Leads pass through the middle of a robot's forearm drive, inside a tube of Ø27 that turns at a different speed from the drive's input. Design the belt wheel for that input. Datum is the input's end face: Ø42 outside, Ø29 bore, six M3 threads on 35.5 mm. The belt is a 5 mm pitch HTD type, 9 mm wide, running 14.25 mm in front of the datum, one to one with a 30-tooth wheel that has flanges on both sides. The motor gives 3.8 N m at peak, and the input turns at up to 5,330 rpm. The room is dry. Make 300 a year.

One to one means 30 teeth and an outside diameter of 46.6 mm. Everything else has to fit between the tooth roots, at 21.1 mm radius, and the bore.

The bore is 29 mm, like the input's, and clears the tube by 1 mm all round. The six screws run the full 21 mm length through 3.4 mm holes. That leaves about 1.7 mm of metal outside the holes and 1.5 inside, enough for the load: the belt pulls with 3.8 / 0.0239 = 159 N, and each screw's share of the torque is 36 N.

A 3 mm collar, Ø48, reaches over the input's Ø42 rim and centres the pulley. The teeth are 13.5 mm long, 2.25 mm more than the belt on each side. They need no flanges, as the other wheel guides the belt.

It is turned from 7075-T6 bar, with teeth and holes milled.

The model, in CadQuery:

```python
"""Hollow pulley of the forearm drive, J4. Its toothed end lies on z = 0, and z runs toward the drive; the input's end face, the brief's datum, is at z = 21."""

import math
import cadquery as cq

LEAD = 0.5  # lead-in chamfer
CLEARANCE = {3: 3.4}


def polar(radius, angle):
    return radius * math.cos(math.radians(angle)), radius * math.sin(math.radians(angle))


PULLEY_TEETH = 30
PULLEY_D = 46.6
GAP_RADIUS = 1.6
TOOTH_DEPTH = 2.16
GAP_FLARE = 6
TIP_RADIUS = 0.45
J4_BORE = 29
J4_INPUT_D = 42
J4_INPUT_CIRCLE = 35.5
HOLLOW_LENGTH, HOLLOW_TEETH = 21, 13.5  # the J4 hollow pulley, from its toothed end to its seat
HOLLOW_D = 48
HOLLOW_END = HOLLOW_LENGTH + 3
EDGE = 0.3


def gap_flank():
    """One flank of a pulley's groove on +x: where the round floor ends, where the tip's radius begins, its middle, and its end just outside the rim."""
    floor, tip = cq.Vector(PULLEY_D / 2 - TOOTH_DEPTH + GAP_RADIUS, 0), PULLEY_D / 2 - TIP_RADIUS + 0.02
    along, out = cq.Vector(*polar(1, GAP_FLARE)), cq.Vector(*polar(1, GAP_FLARE + 90))
    start = floor + out * (GAP_RADIUS + TIP_RADIUS)
    centre = start + along * (math.sqrt(tip**2 - start.dot(out) ** 2) - start.dot(along))
    ways = (out * -1, centre.normalized() - out, centre)
    points = [floor + out * GAP_RADIUS] + [centre + way.normalized() * TIP_RADIUS for way in ways]
    return [(p.x, p.y) for p in points]


def pulley_gaps():
    upper = gap_flank()
    lower = [(x, -y) for x, y in upper]
    gap = (
        cq.Workplane("XY")
        .moveTo(*upper[0])
        .threePointArc((PULLEY_D / 2 - TOOTH_DEPTH, 0), lower[0])
        .lineTo(*lower[1])
        .threePointArc(lower[2], lower[3])
        .lineTo(PULLEY_D / 2 + 1, 0)
        .lineTo(*upper[3])
        .threePointArc(upper[2], upper[1])
        .close()
        .extrude(HOLLOW_TEETH)
        .val()
    )
    return cq.Workplane("XY").polarArray(0, 0, 360, PULLEY_TEETH).eachpoint(lambda loc: gap.moved(loc))


outside = [
    (PULLEY_D / 2 - EDGE, 0),
    (PULLEY_D / 2, EDGE),
    (PULLEY_D / 2, HOLLOW_TEETH),
    (HOLLOW_D / 2 - EDGE, HOLLOW_TEETH),
    (HOLLOW_D / 2, HOLLOW_TEETH + EDGE),
    (HOLLOW_D / 2, HOLLOW_END - EDGE),
    (HOLLOW_D / 2 - EDGE, HOLLOW_END),
]
inside = [
    (J4_BORE / 2 + LEAD, 0),
    (J4_BORE / 2, LEAD),
    (J4_BORE / 2, HOLLOW_LENGTH - LEAD),
    (J4_BORE / 2 + LEAD, HOLLOW_LENGTH),
    (J4_INPUT_D / 2, HOLLOW_LENGTH),
    (J4_INPUT_D / 2, HOLLOW_END - LEAD),
    (J4_INPUT_D / 2 + LEAD, HOLLOW_END),
]

screw_holes = (
    cq.Workplane("XY")
    .polarArray(J4_INPUT_CIRCLE / 2, 0, 360, 6)
    .circle(CLEARANCE[3] / 2)
    .extrude(HOLLOW_LENGTH)
)

pulley = (
    cq.Workplane("XZ")
    .polyline(outside + inside[::-1])
    .close()
    .revolve(360, (0, 0, 0), (0, 1, 0))
    .cut(pulley_gaps())
    .cut(screw_holes)
)

result = pulley
```
